Under the first turn of a feeder bowl's track there is a low wedge-shaped space where caps, 20 mm across and 13 high, could jam. Close it from 13° clockwise to 244.6°.

Angles run anticlockwise from above, radii from the bowl's axis, heights from the face that the bowl stands on. The floor is a dome, 28.1 mm high at a radius of 160.6 mm. The lower corner of the track's inner edge lies at 162.9 mm; just outside it, the track's underside is 42.6 mm high at 13° and climbs evenly to 60.5 at 244.6°. From that end on, a shield continues the closure, with its inner face at 160.9 mm. Caps slide along both faces clockwise, from this part to the shield, and must not catch.

A heap of up to 5 kg leans on it, shaken at 88 Hz. One per bowl, 200 bowls a year.

At its low end the space is 14.5 mm high, so a flat cap can creep in there or soon after. The skirt therefore fills the full height from the start: 14.5 mm at 13°, growing to 32.4 mm at the other end. Its lower edge is level, since it stands on the dome at one radius, and its upper edge follows the track's climb.

The inner face is at 160.6 mm, 0.3 mm proud of the shield. Caps moving clockwise pass a small step away from them and meet no edge.

That radius also settles the thickness. In 3 mm sheet the outer face comes to 163.6 mm, which puts 0.7 mm of steel under the track's edge for the weld. A 2 mm strip would end at 162.6 mm and miss the track.

It is 304, laser cut flat with its sloping edge and then rolled, and it is lined after welding.

The part in FreeCAD (millimetres):

```python
"""Track skirt. Keeps parts from wedging under the first turn. It stands proud of the return shield, so that they meet no edge there.

Heights here count from the bench, 252 below the face that the bowl stands on.
"""

import math
import FreeCAD as App
import Part
from FreeCAD import Vector

BOWL_R = 195
WALL_T = 3
SHEET_T = 2
DOME_R, DOME_TOP = 600, 302
TRACK_W = 32
TRACK_T = 3
TRACK_PITCH = 50
TRACK_BANK = 8
TRACK_TOP = 384.5
TRACK_START = 13 + 2 * 360
EXIT_ANGLE = 76
SKIRT_END = 244.6 + 360
SKIRT_PROUD = 0.3


def sin(angle):
    return math.sin(math.radians(angle))


def cos(angle):
    return math.cos(math.radians(angle))


def tan(angle):
    return math.tan(math.radians(angle))


def track_z(angle, radius=BOWL_R):
    """Height of the running face of the inner track."""
    return TRACK_TOP - (angle - EXIT_ANGLE) * TRACK_PITCH / 360 + (BOWL_R - radius) * tan(TRACK_BANK)


def dome_z(radius):
    return DOME_TOP - DOME_R + math.sqrt(DOME_R ** 2 - radius ** 2)


def upright(inner, outer, low, high):
    """A rectangular wire in the XZ plane."""
    return Part.makePolygon([
        Vector(inner, 0, low),
        Vector(outer, 0, low),
        Vector(outer, 0, high),
        Vector(inner, 0, high),
        Vector(inner, 0, low),
    ])


def sector(inner, outer, start, end, low, high):
    """A ring sector from one angle up to another, between two heights."""
    ring = Part.Face(upright(inner, outer, low, high)).revolve(Vector(0, 0, 0), Vector(0, 0, 1), end - start)
    return ring.rotated(Vector(0, 0, 0), Vector(0, 0, 1), start)


def along_track(section, start, end):
    """Clockwise up the inner track; heights count from its seam with the wall."""
    helix = Part.makeHelix(TRACK_PITCH, (start - end) * TRACK_PITCH / 360, BOWL_R, 0, True)
    swept = Part.Wire(helix.Edges).makePipeShell([section], True, True)
    return swept.rotated(Vector(0, 0, 0), Vector(0, 0, 1), start).translated(Vector(0, 0, track_z(start)))


TRACK_R = BOWL_R - TRACK_W * cos(TRACK_BANK) - TRACK_T * sin(TRACK_BANK)
SHIELD_R = TRACK_R - SHEET_T
TRACK_SKIRT_R = SHIELD_R - SKIRT_PROUD
radius = TRACK_SKIRT_R
start = TRACK_START
end = SKIRT_END

strip = sector(radius, radius + WALL_T, end, start, dome_z(radius), track_z(end, radius))
low = (BOWL_R - radius - WALL_T) * tan(TRACK_BANK) - TRACK_T / cos(TRACK_BANK)
waste = upright(radius - 2 * WALL_T, radius + 2 * WALL_T, low, low + TRACK_W)
strip = strip.cut(along_track(waste, start + 1, end - 1))

result = strip
Part.show(result)
```
